A sheet-steel bin for empty sacks hangs from the upright faces of two machine posts, on four of these connectors, two at each post. The bin's side wall is 2 mm sheet and meets the post's face at a right angle. Each connector serves a wall panel with out-turned flanges at top and bottom, 921 mm apart inside, with 2 mm bend radii. In the post, two M8 threads lie 640 mm apart, centred on the panel's height, 30 mm outward from the wall's outer face. The bin weighs up to 350 kg with its contents, and its centre hangs 720 mm from the posts. The wall's inside must stay smooth, so that sacks don't catch. Each year takes 80.

Two faces at a right angle call for an angle bar. I use 50 x 50 x 4 mm S235: one leg lies on the post, the other along the outside of the bin's wall.

Thin sheet tears where it is held at a point, so the connector runs nearly the panel's full height. At 900 mm it stops 10.5 mm short of each flange and clears the bends. Four rivets at 260 mm pitch join it to the wall, 28 mm from the post's face. A quarter of the weight is 860 N, or 215 N a rivet; taken about the bin's lower edge, the overhang adds about 240 N at the top one. Inside, the rivets' ends are rounded and stand 3 mm proud, so sacks slide past them.

The other leg has two 9 mm holes, 640 mm apart and 30 mm from the wall, for the post's M8 threads. The bolts are reached from outside the bin.

The bar is sawn, drilled and powder-coated; it needs no weld, which would warp the 2 mm wall.

The part in CadQuery (millimetres):

```python
"""Bin hanger, drawn lying down: x runs along the panel's height from its middle, y outward from the wall's outer face, z away from the post's face."""

import cadquery as cq


def row(count, pitch, middle=0):
    return [middle + (k - (count - 1) / 2) * pitch for k in range(count)]


BIN_ANGLE = dict(w=50, h=50, wall=4)
M8_CLEAR = 9
TUBE = 100
DEPTH = 1800
MID = DEPTH / 2
BEAM_OUT = MID - TUBE / 2  # sizes named _OUT count from the frame's middle plane
BIN_OUT = 820
BIN_RIVETS = row(4, 260)
BIN_BOLTS = row(2, 640)
BIN_STRIP = 900
RIVET_IN = 28

w, h, wall = BIN_ANGLE["w"], BIN_ANGLE["h"], BIN_ANGLE["wall"]

angle = (
    cq.Workplane("YZ")
    .polyline([(0, 0), (w, 0), (w, wall), (wall, wall), (wall, h), (0, h)])
    .close()
    .extrude(BIN_STRIP / 2, both=True)
)

bolt_holes = (
    cq.Workplane("XY")
    .pushPoints([(x, BEAM_OUT - BIN_OUT) for x in BIN_BOLTS])
    .circle(M8_CLEAR / 2)
    .extrude(wall)
)

rivet_holes = (
    cq.Workplane("XZ")
    .pushPoints([(x, RIVET_IN) for x in BIN_RIVETS])
    .circle(5.1 / 2)
    .extrude(-wall)
)

result = angle.cut(bolt_holes).cut(rivet_holes)
```
